Job: the outer cheek of a foam wheel on a small combat robot. It slides over the hub and keeps the tyre squeezed while other robots knock and scrape against it.

The hub's body is 11.1 mm across and ends 20 mm from the face of its 22.2 mm flange. A retaining ring, 0.64 mm thick and 14.9 mm across its lugs, snaps into a groove whose inner edge is 18 mm from that face. The foam is 19.05 mm wide when free and should be held at about 17 mm. It pushes the cheek outwards against the ring all the time. Opponents must not be able to catch the ring's lugs. Users take the cheek off by hand once the ring is out. Quantity: 1,200 a year.

The ring fixes where this cheek stops, and the foam fixes where its inner face must be. With 1.15 mm of metal under the ring, the foam is held at 18 − 1.15, or about 17 mm.

A flat washer that thin would leave the ring standing proud. I make it 2 mm thick instead, and sink a recess 15.5 mm across and 0.85 mm deep into the outer face. The 0.64 mm ring lies below the surface, and its 14.9 mm lugs clear the recess wall by 0.3 mm, so nothing can hook them.

The outside is 22.2 mm to match the flange, so both sides of the foam are pressed over the same area. The 11.2 mm bore slides freely on the hub. It is turned complete from 6061-T6 bar, parted off and anodised red, with a 0.3 mm chamfer round the exposed rim.

The part in FreeCAD (millimetres):

```python
"""Hub washer."""

import FreeCAD as App
import Part
from FreeCAD import Vector

FLANGE_D = 22.2
HUB_EDGE = 0.3
WASHER_T, WASHER_BORE, RECESS_D, RECESS_H = 2, 11.2, 15.5, 0.85

washer = Part.makeCylinder(FLANGE_D / 2, WASHER_T)
top_edges = [e for e in washer.Edges if e.CenterOfMass.z > WASHER_T - 0.01]
washer = washer.makeChamfer(HUB_EDGE, top_edges)

bore = Part.makeCylinder(WASHER_BORE / 2, WASHER_T + 2, Vector(0, 0, -1))
recess = Part.makeCylinder(RECESS_D / 2, RECESS_H + 1, Vector(0, 0, WASHER_T - RECESS_H))
washer = washer.cut(bore).cut(recess)

result = washer
Part.show(result)
```
